Three 5 mm leads run forward through a mower's frame, beside a moving deck lift. This part carries them.

- Datum: y forward from the centre of the rearmost cross tube, x from the machine's centreline. 150 a year.
- It rests on three 40 mm tubes with level tops, centred at y 0, 450 and 609.
- Between the first two, a lift shaft crosses; its top is 7.5 mm below the tubes' tops.
- Sideways: a battery tray ends at x 280, and the heads of the lift's pins sweep past at x 313.
- The leads are held by 4.8 mm cable ties that must not creep along.
- Load: the leads' own weight. Outdoors, under a cover.

The leads weigh next to nothing; what matters is keeping them out of the lift. A flat strip of 3.42 mm S235, laser-cut, does that. It lies on the tubes and is welded to all three, from 10 mm behind the first tube's centre to the centre of the last: 619 mm.

Three leads side by side take about 16 mm, so the strip is 22 mm wide. Centred at x 296 it stays 5 mm from the tray and 6 mm from the pin heads. It passes over the shaft with 7.5 mm to spare, and over the 410 mm open span its own weight bends it by less than 0.2 mm.

Four pairs of edge notches, 5.8 mm long and 1.3 mm deep, keep the ties in place. All four lie between the tubes, where a tie can pass underneath.

CAD program (FreeCAD, mm):

```python
"""Loom rail. Lies on the three tubes, and carries the leads past the lift.

Here x 0 is the strip's middle, which lies at x 296 on the machine, and y 0 is 75 ahead of the rearmost cross tube's centre; z 0 is the tubes' tops.
"""

import FreeCAD as App
import Part
from FreeCAD import Vector

SIDES = (-1, 1)  # left, right
CHANNEL_T = 3.42
TUBE = 40
FRONT_Y = 554
POST_YS = (-265, 375)
CROSS_YS = (-75, POST_YS[1])
LOOM_W = 22
LOOM_TIES = (110, 220, 330, 420)
TIE_W = 4.8
TIE_T = 1.3

rail = Part.makeBox(LOOM_W, FRONT_Y - TUBE / 4 - CROSS_YS[0], CHANNEL_T, Vector(-LOOM_W / 2, CROSS_YS[0] - TUBE / 4, 0))
rail = rail.makeFillet(3, [e for e in rail.Edges if e.BoundBox.ZLength > CHANNEL_T / 2])

notches = [  # notches for the ties
    Part.makeBox(2 * TIE_T, TIE_W + 1, CHANNEL_T + 2, Vector(s * LOOM_W / 2 - TIE_T, y - (TIE_W + 1) / 2, -1))
    for s in SIDES
    for y in LOOM_TIES
]
rail = rail.cut(notches)

result = rail
Part.show(result)
```
